A stepper motor turns a selector valve through this pinion and an acetal gear of 72 teeth, module 0.8, with its axis 36 mm from the motor's. Measured from the motor's mounting face, the gear's teeth lie between 12 and 18 mm. The shaft is 5 mm across and 24 mm long, with a flat to 4.5 mm over its last 15 mm. The motor gives at most 0.26 N m and reverses often, and it must not slip, because steps are counted. The drive runs dry, indoors. There is one in each of 300 instruments a year.

A centre distance of 36 mm at module 0.8 makes 90 teeth in all, so the pinion has 18 and the reduction is 4. With a 20 degree pressure angle, 18 teeth are just enough to avoid undercutting.

Free-cutting brass runs well dry against acetal and holds a small thread. The blank is turned and reamed, then hobbed. At full motor torque the tooth force is 0.26 / 0.0072 = 36 N, which stresses the teeth by roughly 25 MPa.

The teeth are 8 mm wide and overlap the gear by 1 mm on each side, so axial errors cost no contact. Next to them is a hub of 12 mm diameter and 6 mm length. It is smaller than the 12.4 mm root circle, so the hob runs out freely, and its 3.5 mm wall carries an M3 set screw. This bears on the shaft's flat and goes in with thread-locking compound, so that it does not work loose and let the pinion creep when it reverses.

The model, in CadQuery:

```python
"""Valve pinion. z = 0 is its toothed end, 11 mm from the motor's mounting face, and z runs away from the motor."""

import math
import cadquery as cq

NEMA17_SHAFT = 5
MODULE = 0.8
PINION_TEETH = 18
BACKLASH = 0.08
PINION_FACE = 8
PINION_HUB = (12, 6)
LEAD_IN = 0.4
PINION_BORE = NEMA17_SHAFT + 0.02
PINION_SET_Z = PINION_FACE + PINION_HUB[1] / 2


def teeth(count, face):
    """Involute spur teeth of 20 degrees, a tooth on +x."""
    pitch_r = MODULE * count / 2
    base_r, root_r, tip_r = pitch_r * math.cos(math.radians(20)), pitch_r - 1.25 * MODULE, pitch_r + MODULE
    involute = lambda r: math.tan(a := math.acos(min(base_r / r, 1))) - a
    half = lambda r: (math.pi * MODULE / 2 - BACKLASH) / (2 * pitch_r) + involute(pitch_r) - involute(r)
    at = lambda r, a: (r * math.cos(a), r * math.sin(a))
    pitch = 2 * math.pi / count

    wheel = cq.Workplane("XY").moveTo(*at(root_r, -half(base_r)))
    for k in range(count):
        a = k * pitch
        wheel = (
            wheel.lineTo(*at(base_r, a - half(base_r)))
            .threePointArc(at(pitch_r, a - half(pitch_r)), at(tip_r, a - half(tip_r)))
            .lineTo(*at(tip_r, a + half(tip_r)))
            .threePointArc(at(pitch_r, a + half(pitch_r)), at(base_r, a + half(base_r)))
            .lineTo(*at(root_r, a + half(base_r)))
            .lineTo(*at(root_r, a + pitch - half(base_r)))
        )
    return wheel.close().extrude(face)


hub = (
    cq.Workplane("XY", origin=(0, 0, PINION_FACE))
    .circle(PINION_HUB[0] / 2)
    .extrude(PINION_HUB[1])
    .faces(">Z")
    .edges()
    .chamfer(0.3)
)
set_hole = cq.Workplane("XZ", origin=(0, 0, PINION_SET_Z)).circle(3 / 2).extrude(-PINION_HUB[0])

pinion = (
    teeth(PINION_TEETH, PINION_FACE)
    .union(hub)
    .faces(">Z")
    .workplane(origin=(0, 0, 0))
    .cskHole(PINION_BORE, PINION_BORE + 2 * LEAD_IN, 90)
    .cut(set_hole)
)

result = pinion
```
